Cover for the cable junction on the side of a welding robot's elbow. Datum is the middle of a flat pad, 132 mm along X and 140 mm along Z, with 36 mm corner radii. Five M4 threads lie at X/Z −50/54, 0/62, 50/54, 50/−54 and 0/−62.

Under the cover stands a junction block, 34 × 96 mm and 42 mm high, centred at X 25. Its plugs point toward −X. A Ø20 cable trunk comes in over the corner at −X/−Z. Its middle passes −86/−63, 20 mm above the pad, rising at 38°, and a clip holds it at −46/−37, 13 mm above the pad; the clip's screw is at −37/−56. Outside, the trunk sways as the elbow bends.

The plugs are sealed by themselves, so the cover only has to keep off spatter, knocks and hands. Its screws must be reachable from straight in front. 400 a year, painted to match the arm.

This is a rounded shell with a cable spout, screw wells and a flat rim. Injection moulding in ABS forms all of these at once, and ABS takes the paint. Plain ABS burns on once hot spatter lights it, so this is a flame-retardant grade, UL 94 V-0 at the wall's 3 mm.

The dome is 58 mm high with 3 mm walls. That leaves 55 mm inside, 13 mm above the junction block. Sides with 9° of draft and a 24 mm rounded edge release easily and shed knocks.

The screws sit in bays that open outward through the wall. Each bay is 8.5 mm wide for a 7 mm M4 head, and leaves a 4 mm flange under it. The driver reaches every screw from the front, and the mould needs no slides for them.

At the free corner a spout points down at 45°. Its mouth is 46 mm wide outside and 40 inside. The Ø20 trunk enters 8 mm above the middle of that width, at a height where the arch has narrowed to 38 mm inside, so it has some 17 mm to sway on its lower side, but under 1 mm on its upper side, where it will rub. A sharp edge would wear the trunk there, so the mouth's inner edge is rounded by 1.5 mm. The mould halves meet on that edge and can't round it; a hand router does so after moulding, before the paint. The mouth leans 5° so that the mould halves can shut on each other there.

The part in CadQuery (millimetres):

```python
"""Elbow dome. Covers the plugs of the elbow; the harness comes in by the spout. Moulded in flame-retardant ABS, UL 94 V-0.
The origin is on the elbow joint's axis: the brief's datum, the middle of the pad, lies at X 164, Y -84, Z 190, and the cover's front looks toward -Y."""

import math
import cadquery as cq

ELBOW_UP = 190
CLEAR = {3: 3.4, 4: 4.5, 5: 5.5, 6: 6.6, 8: 9, 10: 11, 12: 13.5}
J4_BACK = 96
DOME_Y, DOME_H, DOME_FRONT, DOME_HALF, DOME_CORNER = -84, 58, 230, 70, 36
SPOUT_END, SPOUT_WAY = (80, -113, 118), (-1, 0, -1)
SPOUT_LEAN = 5  # of its mouth, where the halves of the mould shut on each other
SPOUT_EDGE = 1.5  # radius of the mouth's inner edge, on which the trunk rubs; routed after moulding
COVER_WALL = 3
SHELL_FLANGE = 4


def section(x, half, high, mid, slope, power=2.8):
    """The outline across X at x: half to either side at height mid, and high above it. power: 2 an ellipse, 3 full, 6 nearly square. The sides lean in from mid by slope, the draft."""
    lean = min(slope * high, 0.6 * half)
    turns = [k * math.pi / 400 for k in range(401)]
    rise = [abs(math.sin(t)) ** (2 / power) if 0 < k < 400 else 0 for k, t in enumerate(turns)]
    fine = [cq.Vector(x, (half - lean * r) * math.copysign(abs(math.cos(t)) ** (2 / power), math.cos(t)), mid + high * r) for t, r in zip(turns, rise)]
    run = [0]
    for a, b in zip(fine, fine[1:]):
        run.append(run[-1] + (b - a).Length)
    points = [fine[0]]
    for k in range(1, 12):
        s = run[-1] * k / 12
        i = max(j for j, r in enumerate(run) if r <= s)
        points.append(fine[i] + (fine[i + 1] - fine[i]) * ((s - run[i]) / (run[i + 1] - run[i])))
    points.append(fine[-1])
    ways = [cq.Vector(0, -lean, way * high).normalized() * (run[-1] / 12) for way in (1, -1)]
    arch = cq.Edge.makeSpline(points, tangents=ways, parameters=list(range(13)), scale=False)
    return cq.Wire.assembleEdges([arch, cq.Edge.makeLine(fine[-1], fine[0])])


def even(rows, count=20):
    """Rows at even steps, on curves that pass through the given ones and never overshoot them: a loft through uneven sections bulges."""
    steps = [math.hypot(b[0] - a[0], max(abs(v - u) for u, v in zip(a[1:], b[1:]))) for a, b in zip(rows, rows[1:])]
    rates = [[(v - u) / h for u, v in zip(a, b)] for a, b, h in zip(rows, rows[1:], steps)]
    slopes = [rates[0], *([2 * p * q / (p + q) if p * q > 0 else 0 for p, q in zip(a, b)] for a, b in zip(rates, rates[1:])), rates[-1]]
    out = []
    for i in range(count):
        s, k = i * sum(steps) / (count - 1), 0
        while k < len(steps) - 1 and s > steps[k]:
            s, k = s - steps[k], k + 1
        t, h = s / steps[k], steps[k]
        out.append([(1 + 2 * t) * (1 - t) ** 2 * a + t * (1 - t) ** 2 * h * p + t * t * (3 - 2 * t) * b + t * t * (t - 1) * h * q for a, b, p, q in zip(rows[k], rows[k + 1], slopes[k], slopes[k + 1])])
    return out


def body(rows, at, wall=0.0, past=1.0, draft=1.5):
    """A smooth half solid along X through rows (x, half, high), flat below. at: where X, Y and Z lie.
    With wall: the room inside, which runs past both ends and the flat side."""
    mid = 0
    if wall:
        room = []
        for k, (x, half, high) in enumerate(rows):
            a, b = rows[max(k - 1, 0)], rows[min(k + 1, len(rows) - 1)]
            inner = [v - wall * math.hypot(1, (b[i] - a[i]) / (b[0] - a[0])) for i, v in ((1, half), (2, high))]
            room.append((x, *inner))
        room[0] = (room[0][0] - past, *room[0][1:])
        room[-1] = (room[-1][0] + past, *room[-1][1:])
        rows, mid = room, -1
    rows = even(rows)
    wires = []
    for k, (x, half, high) in enumerate(rows):
        a, b = rows[max(k - 1, 0)], rows[min(k + 1, len(rows) - 1)]
        steep = min(math.hypot(1, abs(b[1] - a[1]) / (b[0] - a[0])), 4)
        wires.append(section(x, half, high - mid, mid, math.tan(math.radians(draft)) * steep).moved(cq.Location(at)))
    return cq.Workplane(obj=cq.Solid.makeLoft(wires))


DOME_BACK = J4_BACK + 2
DOME_SCREWS = [(x, ELBOW_UP + z) for x, z in ((114, 54), (164, 62), (214, 54), (214, -54), (164, -62))]
SPOUT = cq.Plane((SPOUT_END[0], DOME_Y, SPOUT_END[2]), tuple(-v for v in SPOUT_WAY), (0, -1, 0))
SPOUT_FLARE = [(0, 23, 51), (22, 25, 52), (44, 33, 53), (66, 43, 53), (92, 48, 53)]
SPOUT_MOUTH = cq.Plane(SPOUT.origin, normal=SPOUT.xDir - SPOUT.zDir * math.tan(math.radians(SPOUT_LEAN)))


def dome_block(height, inset=0):
    """The dome's rounded block, drawn up from the pad with draft, its far edge rounded."""
    outline = (
        cq.Sketch()
        .rect(DOME_FRONT - DOME_BACK - 2 * inset, 2 * (DOME_HALF - inset))
        .vertices()
        .fillet(DOME_CORNER - inset)
    )
    return (
        cq.Workplane("XY")
        .placeSketch(outline)
        .extrude(height, taper=9)
        .faces(">Z")
        .edges()
        .fillet(24 - inset)
        .rotate((0, 0, 0), (1, 0, 0), 90)
        .translate(((DOME_BACK + DOME_FRONT) / 2, DOME_Y, ELBOW_UP))
    )


def dome_middle(p):
    """The nearest point between the centres of the dome's corners."""
    x0, x1 = DOME_BACK + DOME_CORNER, DOME_FRONT - DOME_CORNER
    z0, z1 = ELBOW_UP - DOME_HALF + DOME_CORNER, ELBOW_UP + DOME_HALF - DOME_CORNER
    return cq.Vector(min(max(p.x, x0), x1), p.y, min(max(p.z, z0), z1))


def screw_bay(p, r):
    """Round a screw of the dome, and from there squarely out through the wall."""
    bay = (
        cq.Workplane("XY")
        .moveTo(-12, -r)
        .lineTo(0, -r)
        .threePointArc((r, 0), (0, r))
        .lineTo(-12, r)
        .threePointArc((-12 - r, 0), (-12, -r))
        .close()
        .extrude(DOME_H, taper=-1)
    )
    place = cq.Plane(p, dome_middle(p) - p, (0, -1, 0))
    return cq.Workplane(obj=bay.val().moved(cq.Location(place)))


room = dome_block(DOME_H - COVER_WALL, COVER_WALL).union(body(SPOUT_FLARE, SPOUT, COVER_WALL))
for x, z in DOME_SCREWS:
    room = room.cut(screw_bay(cq.Vector(x, DOME_Y, z), 7))

inside_mouth = cq.Workplane(SPOUT_MOUTH).workplane(offset=0.5).rect(400, 400).extrude(300)
spout = body(SPOUT_FLARE, SPOUT).intersect(inside_mouth)

dome = dome_block(DOME_H).union(spout).cut(room)
for x, z in DOME_SCREWS:
    dome = dome.cut(screw_bay(cq.Vector(x, DOME_Y - SHELL_FLANGE, z), 4.25))
dome = dome.cut(
    cq.Workplane("XZ", origin=(0, DOME_Y, 0)).pushPoints(DOME_SCREWS).circle(CLEAR[4] / 2).extrude(SHELL_FLANGE)
)

# the inner edge is the nearest to the mouth's middle
mouth_middle = cq.Vertex.makeVertex(*SPOUT_END)
result = (
    dome.faces(cq.selectors.DirectionMinMaxSelector(SPOUT.xDir, False))
    .edges()
    .sort(lambda e: e.distance(mouth_middle))[0]
    .fillet(SPOUT_EDGE)
)
```
